A hand crank and a spring close a 10 kV switch through this gear, which runs loose on the crank's shaft. A latch on the gear links it to the crank. When a fuse blows, the latch lifts and the switch must spring open while the crank stays put.

Seen from the front, switch open, angles anticlockwise from the right:

- Shaft: 27.9 mm.
- A 24-tooth pinion, module 3, 20°, lies 108 mm away at 240°, with a tooth on the centre line. It must turn 60° for 30° here.
- The crank's 12 mm pin passes through at 40 mm radius. Relative to the gear it swings from 325° to 235°: 60° before the latch engages, 30° more after a trip.
- Latch pivot, 8 mm: radius 59.5 mm at 92.7°. Its 6 mm stop: 60.7 mm at 119.9°.
- Axial room: 17 mm.
- Torque: 3.25 kN of spring x 27.3 mm = 89 N·m, through the latch at 44.5 mm radius.
- 300 a year.

The ratio asks for 48 teeth at module 3. The wheel is 16 mm wide, which leaves 0.5 mm a side in its room, and its 28 mm bore turns freely on the shaft.

The main choice is the curved slot. It is 12.2 mm wide and lets the crank pin swing by 90°. With 60° the crank could be wound up before the latch takes the load, but after a trip the pin would block the wheel. The other 30° lets the wheel run back and open the switch while the crank stands still.

The latch's two pin seats lie opposite the slot, in solid metal, with over 4 mm left to the tooth roots. The latch pushes with 89 N·m / 44.5 mm = 2.0 kN, on average 16 MPa over the 8 x 16 mm seat. The tooth force is 89 / 0.072 = 1.24 kN.

C45 suits both teeth and press seats. The wheel is turned, its slot milled, the pivot seat reamed and the teeth hobbed, then it is blackened.

The part in build123d (millimetres):

```python
"""Tee wheel."""

import math
from build123d import *

SWITCH_STEP = 60
GEAR_MODULE = 3
PINION_TEETH = 24
WHEEL_TEETH = 48
GEAR_W = 16
WHEEL_SEAT = 28
CRANK_R = 40
CRANK_OPEN = 35
THROW = 90
CRANK_PIN_D = 12
TOOTH_CLOSED = 105
LATCH_AT = (40, 44)
LATCH_BACK = 8
LATCH_PIN_D = 10
LATCH_LIFT = 8
CUT = Mode.SUBTRACT
CENTRE = [(0, 0)]
BOTH = (-1, 1)
WAY = {"X": Vector(1, 0, 0), "Y": Vector(0, 1, 0), "Z": Vector(0, 0, 1)}


def polar(radius, angle):
    return radius * math.cos(math.radians(angle)), radius * math.sin(math.radians(angle))


def shifted(*places):
    return tuple(map(sum, zip(*places)))


def across(axis, at):
    return {"X": Plane.YZ.offset(at), "Y": Plane.XZ.offset(-at), "Z": Plane.XY.offset(at)}[axis]


def pad(sketch, axis, start, end, mode=Mode.ADD):
    """Extrudes a sketch along an axis."""
    extrude(across(axis, min(start, end)) * sketch, amount=abs(end - start), dir=WAY[axis], mode=mode)


def wide(size, middle=0):
    return middle - size / 2, middle + size / 2


def circles(d, places=CENTRE):
    with BuildSketch() as sketch:
        with Locations(*places):
            Circle(d / 2)
    return sketch.sketch


def holes(d, axis, start, end, places=CENTRE):
    pad(circles(d, places), axis, start, end, CUT)


CRANK_CLOSED = 360 - CRANK_OPEN - THROW
GEAR_RATIO = WHEEL_TEETH / PINION_TEETH
WHEEL_STEP = SWITCH_STEP / GEAR_RATIO


def spur_gear(teeth, phase):
    pitch_r = GEAR_MODULE * teeth / 2
    base, root, tip = pitch_r * math.cos(math.radians(20)), pitch_r - 1.25 * GEAR_MODULE, pitch_r + GEAR_MODULE

    def half_tooth(r):
        involute = [math.tan(a) - a for a in (math.radians(20), math.acos(min(base / r, 1)))]
        return math.degrees((math.pi * GEAR_MODULE / 2 - 0.1) / (2 * pitch_r) + involute[0] - involute[1])

    foot = max(base, root + 0.5)
    radii = [foot + (tip - foot) * k / 4 for k in range(5)]
    with BuildSketch() as shape:
        with BuildLine():
            for middle in (360 * (k + phase) / teeth for k in range(teeth)):
                for side in BOTH:
                    flank = [polar(r, middle + side * half_tooth(r)) for r in [root] + radii]
                    Line(*flank[:2])
                    Spline(*flank[1:])
                CenterArc((0, 0), tip, middle - half_tooth(tip), 2 * half_tooth(tip))
                CenterArc((0, 0), root, middle + half_tooth(root), 360 / teeth - 2 * half_tooth(root))
        make_face()
    return shape.sketch


def crank_slot(centre, start, play, sweep=THROW, r=CRANK_R, d=CRANK_PIN_D):
    with BuildSketch() as slot:
        with Locations(centre):
            SlotArc(Edge.make_circle(r, start_angle=start, end_angle=start + sweep), d + play)
    return slot.sketch


LATCH_TURN = TOOTH_CLOSED + WHEEL_STEP - 90
LATCH_STOP_D = 6
LATCH_STOP_AT = shifted(polar(26, 180 - LATCH_LIFT), polar(LATCH_BACK + LATCH_STOP_D / 2 + 0.1, 90 - LATCH_LIFT))

with BuildSketch() as seats:
    for d, place in ((LATCH_PIN_D - 2, LATCH_AT), (LATCH_STOP_D, shifted(LATCH_AT, LATCH_STOP_AT))):
        with Locations(Rot(0, 0, LATCH_TURN) * Pos(*place)):
            Circle(d / 2)
with BuildPart() as wheel:
    pad(spur_gear(WHEEL_TEETH, 0.5), "Y", *wide(GEAR_W))
    holes(WHEEL_SEAT, "Y", *wide(GEAR_W))
    pad(crank_slot((0, 0), CRANK_CLOSED, 0.2), "Y", *wide(GEAR_W), CUT)
    pad(seats.sketch, "Y", *wide(GEAR_W), CUT)

result = wheel.part
```
